At each end of its stroke a pneumatic piston is stopped by metal meeting metal. A soft ring should take up the last half millimetre before that.

- It sits in a round recess 24 mm wide and 2.5 mm deep, and must stay there by itself.
- The opposing metal face comes down flush with the recess's rim, so the ring must fit wholly inside at that moment.
- In one of the two places a 14 mm rod slides through the middle and must never be touched.
- It meets compressed air, mineral grease and 5 to 60 °C.
- Two go into each product: 1,200 a year.

NBR stands up to mineral grease, and a flat ring can be cut from sheet in one stroke of a steel-rule die, hole and rim together.

Sheet 3 mm thick stands 0.5 mm out of the 2.5 mm recess. The ring is therefore squeezed by a sixth when the metal faces meet. At 60 Shore A it cushions the touch but does not replace the metal stop.

The outside is 24.6 mm, 0.6 mm over the recess, so the ring holds itself in. The hole is 18.6 mm because rubber keeps its volume and the squeezed ring can only bulge inward. Pressed to 2.5 mm inside a 24 mm rim, its hole shrinks to √(24² − 1.2 × (24.6² − 18.6²)) = 16.3 mm. That still leaves 1.1 mm on each side of the rod.

The part in CadQuery (millimetres):

```python
"""Buffer."""

import cadquery as cq

BUFFER_OD, BUFFER_ID, BUFFER_T = 24.6, 18.6, 3  # 60 Shore A

result = (
    cq.Workplane("XY")
    .circle(BUFFER_OD / 2)
    .circle(BUFFER_ID / 2)
    .extrude(BUFFER_T)
)
```
